A robot's lower arm links the shoulder joint to the elbow joint, whose parallel axes are 707 mm apart.

Datum A is the shoulder's output face; the arm lies in front of it.

- Shoulder output: disc 120 across, twelve M6 × 20 screws on a 108 circle, a 5 mm dowel 53 from the axis.
- Elbow output: face 11 behind A, disc 92 across, twelve M5 × 16 screws on an 82 circle, a 4 mm dowel 40 from the axis.
- Each dowel lies toward the other joint, midway between two screws.
- In the middle of each output face sits a strain gauge ring, 90 across at the shoulder and 67 at the elbow, which with its connector stands 7 proud. The arm must clear it.
- Screws are driven from the arm's side. The joint housings start 3 behind each output face.
- A cable comes out of each output's centre. The two meet in a plug pair half way, which must stay reachable.
- A removable cover closes the front.
- Emergency stop: 720 Nm about the shoulder axis, up to 720 Nm of twist along the arm, 216 Nm at the elbow.
- Coolant splash. Make 150 a year.

Twist along the arm asks for a closed section, since an open channel would be far softer. The arm is a box beam 55 mm deep with 6 mm walls, tapering from 79 to 64 mm radius. Where the box is closed all round, 720 Nm gives up to 720,000 / (2 × 5,550 × 6) = 11 MPa. Beside an opening it is higher, which is to be tested.

A closed box still has to let out its core, the screwdriver and the plugs. The front wall therefore has a round opening over each joint and three windows 40 mm wide between them, with bridges of wall left to keep the box stiff. The cover goes over all of them on four M5 screws.

At 150 a year it is sand cast in A356 round one core and milled from both sides only. Hubs stand out from the beam to meet the two output faces. Each has a register 2 mm deep, a clamped flange of 11 or 9 mm, and a reamed dowel hole that sets the joint's zero. The edges toward the joints are rounded 32 mm, for people who touch the arm.

The model, in FreeCAD:

```python
"""Lower arm. A tapered box beam between the outputs of axes 2 (shoulder) and 3 (elbow).
The origin is on the shoulder's axis, which runs along y; z points to the elbow. Datum A is the plane y = -107, and the arm's front looks toward -y."""

import math
import FreeCAD as App
import Part
from FreeCAD import Vector

ARM_LENGTH = 707
PITCH = {2.5: 0.45, 3: 0.5, 4: 0.7, 5: 0.8, 6: 1, 8: 1.25, 10: 1.5, 16: 2, 20: 1.5}
CLEARANCE = {2.5: 2.9, 3: 3.4, 4: 4.5, 5: 5.5, 6: 6.6, 8: 9, 10: 11}
HEAD = {2.5: 4.5, 3: 5.5, 4: 7, 5: 8.5, 6: 10, 8: 13, 10: 16}
LEAD_IN = 0.4
SLIP = 0.04
DRAFT = 1.5
SLOPE = math.tan(math.radians(DRAFT))
STOCK = 2.5  # on the machined faces of castings


class Unit:
    """One size of joint unit. z runs from the output face into the unit."""

    def __init__(self, sensor_d, link, link_hole, link_t, dowel):
        self.sensor_d = sensor_d
        self.link = link  # screw circles are (diameter, count, thread, screw length)
        self.link_hole = link_hole
        self.link_t = link_t
        self.dowel = dowel  # diameter, length


PILOT = 2
LARGE = Unit(sensor_d=120, link=(108, 12, 6, 20), link_hole=94, link_t=11, dowel=(5, 20))
MEDIUM = Unit(sensor_d=92, link=(82, 12, 5, 16), link_hole=70, link_t=9, dowel=(4, 16))
UNITS = {2: LARGE, 3: MEDIUM}
SHOULDER_OUT, ELBOW_OUT = -107, -96  # the output faces of units 2 and 3
ARM_R, ARM_INNER, ARM_SPLIT, ARM_WALL, ARM_EDGE = (79, 64), -117, -172, 6, 32
ARM_WINDOWS = [(106, 56), (350, 100), (616, 54)]  # middle, length
ARM_WINDOW_W = 40
ARM_SCREWS = [(z, side * x) for z, x in ((172, 44), (552, 36)) for side in (1, -1)]
X, Y, Z = Vector(1, 0, 0), Vector(0, 1, 0), Vector(0, 0, 1)
HUBS = {
    2: App.Placement(Vector(0, SHOULDER_OUT, 0), App.Rotation(Z, X, Y, "ZXY")),
    3: App.Placement(Vector(0, ELBOW_OUT, ARM_LENGTH), App.Rotation(-Z, -X, Y, "ZXY")),
}
ARM_FACE = App.Placement(Vector(0, ARM_SPLIT, 0), App.Rotation(Z, -X, -Y, "ZXY"))


def circle(d, count, start=0):
    return [(d / 2 * math.cos(a), d / 2 * math.sin(a)) for a in (math.radians(start + 360 * k / count) for k in range(count))]


def rod(d, z0, z1, face, x=0, y=0):
    return Part.makeCylinder(d / 2, z1 - z0, face.multVec(Vector(x, y, z0)), face.Rotation.multVec(Z))


def drill(face, spots, d, depth):
    return [rod(d, -depth, 0, face, x, y) for x, y in spots]


def oblong(face, x0, r0, x1, r1):
    """Two circles on the x axis of a face, joined by their tangents."""
    s = (r0 - r1) / (x1 - x0)
    c = math.sqrt(1 - s * s)
    points = [(x0 + r0 * s, r0 * c), (x0 - r0, 0), (x0 + r0 * s, -r0 * c),
              (x1 + r1 * s, -r1 * c), (x1 + r1, 0), (x1 + r1 * s, r1 * c)]
    p = [face.multVec(Vector(x, y, 0)) for x, y in points]
    curves = [Part.Arc(p[0], p[1], p[2]), Part.LineSegment(p[2], p[3]),
              Part.Arc(p[3], p[4], p[5]), Part.LineSegment(p[5], p[0])]
    return Part.Wire([curve.toShape() for curve in curves])


def link_spots(u):
    return circle(*u.link[:2], 180 / u.link[1])


def link_dowel(u):
    return circle(u.link[0] - 2, 1)


def spot_face(u):
    return u.link[0] + HEAD[u.link[2]] + 3


def cut_hub(axis):
    """A link's flange for an output: pilot, centre hole, screw circle, the dowel hole that gives the axis its zero, and the face for the heads"""
    u, face = UNITS[axis], HUBS[axis]
    return [
        rod(spot_face(u), -u.link_t - STOCK - 1, -u.link_t, face),
        rod(u.link_hole, -u.link_t, 0, face),
        rod(u.sensor_d, 0, PILOT, face),
        Part.makeCone(u.sensor_d / 2, u.sensor_d / 2 + LEAD_IN, LEAD_IN, face.multVec(Vector(0, 0, PILOT - LEAD_IN)), Y),
        *drill(face, link_spots(u), CLEARANCE[u.link[2]], u.link_t),
        *drill(face, link_dowel(u), u.dowel[0] + SLIP, u.link_t),
    ]


def arm_outline(y, inset=0):
    face = App.Placement(Vector(0, y, 0), App.Rotation(Z, X, Y, "ZXY"))
    return oblong(face, 0, ARM_R[0] - inset, ARM_LENGTH, ARM_R[1] - inset)


def arm_beam(wall=0):
    y0, y1 = ARM_SPLIT + wall, ARM_INNER - wall
    beam = Part.makeLoft([arm_outline(y0, wall), arm_outline(y1, wall + (y1 - y0) * SLOPE)], True, True)
    return beam.makeFillet(ARM_EDGE - wall, [e for e in beam.Edges if e.CenterOfMass.y > y1 - 0.01])


def arm_hub_radius(axis):
    return ARM_R[axis - 2] - 1 - (HUBS[axis].Base.y + PILOT - ARM_SPLIT) * SLOPE


def arm_windows():
    """Openings under the cover, for the driver and the harness"""
    windows = [
        rod(spot_face(LARGE) + 4, -ARM_WALL - 1, STOCK, ARM_FACE),
        rod(spot_face(MEDIUM) + 4, -ARM_WALL - 1, STOCK, ARM_FACE, ARM_LENGTH),
    ]
    for middle, length in ARM_WINDOWS:
        corner = Vector(-ARM_WINDOW_W / 2, ARM_SPLIT - STOCK, middle - length / 2)
        window = Part.makeBox(ARM_WINDOW_W, ARM_WALL + STOCK + 1, length, corner)
        windows.append(window.makeFillet(12, [e for e in window.Edges if e.BoundBox.YLength > 1]))
    return windows


def lower_arm_skin():
    hubs = []
    for axis in (2, 3):
        r = arm_hub_radius(axis)
        hubs.append(Part.makeCone(r + 55 * SLOPE, r, 55, HUBS[axis].multVec(Vector(0, 0, PILOT - 55)), Y))
    return arm_beam().multiFuse(hubs).removeSplitter()


def lower_arm_room():
    hubs = []
    for axis in (2, 3):
        u, r = UNITS[axis], arm_hub_radius(axis) - ARM_WALL
        hubs.append(rod(2 * r, -50, -u.link_t - STOCK, HUBS[axis]))
    room = arm_beam(ARM_WALL).multiFuse(hubs + arm_windows()).removeSplitter()
    return room.cut(drill(ARM_FACE, ARM_SCREWS, 14, 17))


arm = lower_arm_skin().cut(lower_arm_room())
arm = arm.cut(cut_hub(2))
arm = arm.cut(cut_hub(3))
arm = arm.cut(drill(ARM_FACE, ARM_SCREWS, 5, 11))
arm = arm.cut(drill(ARM_FACE, ARM_SCREWS, 5 - PITCH[5], 11 + 2 * PITCH[5]))

result = arm.removeSplitter()
Part.show(result)
```
